The main engine hangs under the spacecraft's floor, and this part carries it. Heights are below the floor's underside, on the engine's axis.

The floor has a 120 mm hole and four M6 threads on a 170 circle, at 45°. Insulating washers, 16 across and 4 thick, go between floor and part and again under the screw heads, so your top face lies at 4. The engine's flange is 82 across, with its underside at 40 and four M5 threads on a 68 circle, at 45°. Below it a 30 neck leads to the chamber, which is 52 across and begins at 70. Above the flange, from 16 to 32, the engine's pipe inlet stands out on one side, to 53.5 from the axis.

The engine is already welded to its pipe when this part goes on, from below; the bell follows later. Thrust is 200 N upward. Engine and bell weigh 2 kg and see 10 g. Four a year.

The engine's flange sits 36 mm below my top face, so the part is a cup with a wide rim. It has to slip up over the chamber, which means one closed ring with a hole in its floor: 54 mm, or 1 mm clear all round the 52 mm chamber.

The rim is 196 across and 10 thick, 5 mm beyond the washers on the 170 circle. The cup is 120 outside and 112 inside, leaving 15 mm round the engine's flange and 2.5 mm beside its pipe inlet, which sets the bore. Its floor is 8 thick and carries that flange on top, with four 5.5 mm holes for screws from below. Thrust lifts the engine, so those screws take 50 N each; the cup's 4 mm wall sees 200 / 1,460 = 0.14 MPa. The 10 g ask more when they act sideways: 2 kg then pull with 200 N. With the centre of mass taken 100 mm below the flange, that is 20 N m, or 20 / (2 × 0.034) = 290 N on the worst screw. Under the rim, 126 mm above that centre, the wall sees 200 × 126 / 40,900 = 0.6 MPa. Both are little for an M5 screw and for 6061-T6.

Every surface is round, so I turn it from 6061-T6 bar and drill the two circles. It weighs about 0.85 kg. How hot the floor gets so close above the chamber needs a firing test.

The part in CadQuery (millimetres):

```python
"""Thruster mount. It goes on over the engine's chamber when the feed pipe is welded, and touches the floor only through its washers.
z = 0 is its top face, 4 below the floor's underside, and z points up."""

import cadquery as cq

CLEARANCE = {3: 3.4, 4: 4.5, 5: 5.5, 6: 6.6, 8: 9, 10: 11}
LEAD_IN = 0.5
ENGINE_HOLE = 120
MOUNT_PCD, MOUNT_D, MOUNT_DEPTH, MOUNT_FLANGE_T = 170, 196, 48, 10
ENGINE_PCD = 68
MOUNT_FLOOR = 8
CHAMBER_D = 52
INSULATOR_T = 4

inner, way, depth = ENGINE_HOLE - 8, CHAMBER_D + 2, MOUNT_DEPTH - INSULATOR_T
floor = MOUNT_FLOOR - depth


def is_outer_corner(edge):
    """True for the rims that stand proud, False for the two inside corners."""
    r, z = edge.radius(), edge.Center().z
    return r > MOUNT_D / 2 - 0.1 or r < way / 2 + 0.1 or z > -0.1 or z < -depth + 0.1


mount = (
    cq.Workplane("XY")
    .circle(MOUNT_D / 2)
    .extrude(-MOUNT_FLANGE_T)
    .union(cq.Workplane("XY").circle(ENGINE_HOLE / 2).extrude(-depth))
    .cut(cq.Workplane("XY").circle(inner / 2).extrude(floor))
    .cut(cq.Workplane("XY").circle(way / 2).extrude(-depth))
)

# its square outer edges are chamfered
mount = mount.edges("%CIRCLE").filter(is_outer_corner).chamfer(LEAD_IN)

mount = (
    mount.faces(">Z")
    .workplane(origin=(0, 0, 0))
    .polarArray(MOUNT_PCD / 2, 45, 360, 4)
    .hole(CLEARANCE[6])
    .faces(">Z")
    .workplane(origin=(0, 0, 0))
    .polarArray(ENGINE_PCD / 2, 45, 360, 4)
    .hole(CLEARANCE[5])
)

result = mount
```
